Run down by hand, this part locks a folding antenna mast upright, and run up it must free the hinge without leaving the mast. Heights are from the deck: the hinge base has a seat 12.6 mm across at 5 mm and a 10 mm stub from there to 14 mm; the mast above it is 8.4 mm thick, carries an M10 x 1 outside thread from 23 to 30.5 mm, and goes on as a 4 mm rod. The antenna, 168 mm up, may be pushed sideways with 14 N. It is worked with bare fingers outdoors, and 600 are made a year.

A sleeve over the hinge locks it without any loose pin. The skirt is bored 10.1 mm for the 10 mm stub, overlaps it by 9 mm and lands on the seat. A 14 N push makes 2.2 N m at the stub's top, a couple of about 240 N over that overlap.

To free the hinge, the skirt must rise past 14 mm. Thirteen turns lift it to 18 mm. I make the inside thread 17 mm long, from 14.5 to 31.5 mm, so that more than 2 mm is still engaged up there and the nut stays on the mast.

Everything is round, so it is turned from 6061, bored and tapped from below. The outside is 14.5 mm, enough for two fingers. Wet or cold fingers would slip on it if it were smooth all round, so the straight part has a knurl of 0.8 mm pitch from 11.5 to 27.5 mm. Its grooves are 0.3 mm deep and run lengthwise, across the fingers' twist. It is rolled in the same turning, before the bore, so that the rolling can't squeeze the skirt. The nose tapers to 8 mm around a 4.2 mm hole that slides along the rod.

CAD program (build123d, mm):

```python
"""Mast nut. Runs down the mast's thread until its skirt is over the hinge and seats on the hinge base."""

from build123d import *

FOOT_SEAT_D, FOOT_SEAT_Z = 12.6, 5  # the nut seats here
STUB_D = 10
MAST_THREAD = 10
NUT_OUTLINE = [(FOOT_SEAT_D / 2, FOOT_SEAT_Z), (7.25, 11), (7.25, 28), (4, 39)]  # radius, height
NUT_SKIRT = STUB_D + 0.1
NUT_THREAD = (14.5, 31.5)
NUT_CORE = 9
NUT_CORE_TOP = 33.5
ROD_HOLE = 4.2
KNURL_Z, KNURL_GROOVES, KNURL_DEPTH = (11.5, 27.5), 57, 0.3  # straight, 0.8 mm pitch, for bare fingers


def section(points):
    """Half a turned section through points (radius, z), to revolve about Z."""
    return Plane.XZ * Face(Wire.make_polygon([(r, z, 0) for r, z in points]))


(low, high), top = NUT_THREAD, NUT_OUTLINE[-1][1]
skirt, crest, core = NUT_SKIRT / 2, MAST_THREAD / 2, NUT_CORE / 2
with BuildPart() as nut:
    revolve(section([(skirt, FOOT_SEAT_Z), *NUT_OUTLINE, (ROD_HOLE / 2, top), (ROD_HOLE / 2, NUT_CORE_TOP), (core, NUT_CORE_TOP), (core, high), (crest, high),
                     (crest, low), (skirt, low)]), Axis.Z)
    with BuildSketch(Plane.XY.offset(KNURL_Z[0])):  # a corner of each square cuts a groove
        with PolarLocations(NUT_OUTLINE[1][0], KNURL_GROOVES):
            RegularPolygon(KNURL_DEPTH, 4)
    extrude(amount=KNURL_Z[1] - KNURL_Z[0], mode=Mode.SUBTRACT)

result = nut.part
```
